Each end of a drone's landing skid, a carbon tube of 18 mm outside and 16 mm inside diameter, needs a foot that closes it against water and grips the ground. Midway along the skid, a metal fitting reaches 11 mm below the tube's axis, and the feet must touch the ground together with it. In a landing at three times the 18 kg loaded weight, each of the four feet may take 130 N; they must stay on without tools or glue, outdoors, and 600 are needed a year.

The 11 mm below the axis sets the outside diameter at 22 mm, so feet and fitting stand on one line.

EPDM stands up to sun and rain, and its stretch does the fastening. The bore is 17.5 mm on an 18 mm tube, an interference of 0.5 mm held over 30 mm of length. At the mouth the bore opens to 18.6 mm, so the tube finds its way in.

The closed end is 3 mm thick. It stops on the tube's end, which sets the depth, and keeps water out. Its outer edge is rounded to 2.5 mm, so it slides over stones and grass.

Two shallow grooves run round the outside. The cap is a plain body of revolution, which keeps the mould simple, and the rubber can be stretched off the core.

CAD program (FreeCAD, mm):

```python
"""Skid cap. Open toward -z; the tube's end stops at z = 0."""

import math

import FreeCAD as App
import Part
from FreeCAD import Vector

SKID_D = 18
SKID_CAP_D, SKID_CAP_L, SKID_CAP_END = 22, 34, 3
EDGE_R = 2.5


def section(corners):
    """Points of a half section (place along the axis, diameter) in the XZ plane."""
    return [Vector(d / 2, 0, s) for s, d in corners]


mouth, ribs = SKID_CAP_END - SKID_CAP_L, []
for z in (mouth + 9, mouth + 19):
    ribs += [(z - 1.5, SKID_CAP_D), (z - 0.7, SKID_CAP_D - 1.2), (z + 0.7, SKID_CAP_D - 1.2), (z + 1.5, SKID_CAP_D)]

side = section([(0, 0), (0, SKID_D - 0.5), (mouth + 1, SKID_D - 0.5), (mouth, SKID_D + 0.6), (mouth, SKID_CAP_D - 1), (mouth + 1, SKID_CAP_D), *ribs, (SKID_CAP_END - EDGE_R, SKID_CAP_D)])
end = section([(SKID_CAP_END, SKID_CAP_D - 2 * EDGE_R), (SKID_CAP_END, 0), (0, 0)])

# the rounded edge of the closed end
centre = Vector(SKID_CAP_D / 2 - EDGE_R, 0, SKID_CAP_END - EDGE_R)
middle = centre + Vector(EDGE_R * math.cos(math.pi / 4), 0, EDGE_R * math.sin(math.pi / 4))
rounding = Part.Arc(side[-1], middle, end[0]).toShape()

profile = Part.Wire(Part.makePolygon(side).Edges + [rounding] + Part.makePolygon(end).Edges)
cap = Part.Face(profile).revolve(Vector(0, 0, 0), Vector(0, 0, 1), 360)

result = cap
Part.show(result)
```
